Each end of a tilting welding positioner has a hollow steel upright that carries a block of balance weights. Design the seat between upright and block: two per positioner, 80 a year.

Use the upright's centre line as datum. The upright is an open-topped box of S235, 262 x 450 mm outside, with walls of 8 mm or more. The block is five steel plates, each 300 x 560 x 25 mm and 33 kg. Four M16 bolts, 170 mm long, hold it on a 236 x 504 mm rectangle; the longer side follows the 450 mm side. Their 24 mm hexagon heads go below your part, and the ring nuts on top need 16 mm of thread.

The upright turns right over, so the block also hangs from the seat and pulls sideways. Each block weighs 164 kg. The seat never has to come off. Everything is painted.

A flat S235 plate welded to the upright's open top does the job and closes the box. It is 300 x 560 x 25 mm with 12 mm corners, so it can be cut by laser from the same sheet as the weights.

It overhangs the 450 mm side by 55 mm at each end. The four bolt holes lie there, 27 mm outside the box's walls, where heads and spanner can be reached. They are 17.5 mm and drilled in a jig, so that the whole stack lines up.

With five weights the stack is 150 mm thick. A 170 mm bolt then leaves 20 mm for the ring nut, which needs 16.

Upside down, each bolt carries 164 × 9.81 / 4 = 400 N at 27 mm from the wall, only 11 N m. A thinner plate would hold that. The 25 mm is chosen for the common sheet, and its 33 kg also serve as balance weight.

The model, in CadQuery:

```python
"""Upright cap. A plate of the counterweights' shape, welded on."""

import cadquery as cq

WEIGHT = (300, 560)
WEIGHT_T = 25
WEIGHT_BOLTS = (236, 504)
M16_CLEAR = 17.5

result = (
    cq.Workplane("XY")
    .box(*WEIGHT, WEIGHT_T, centered=(True, True, False))
    .edges("|Z")
    .fillet(12)
    .faces(">Z")
    .workplane(origin=(0, 0, WEIGHT_T))
    .rarray(*WEIGHT_BOLTS, 2, 2)
    .hole(M16_CLEAR)
)
```
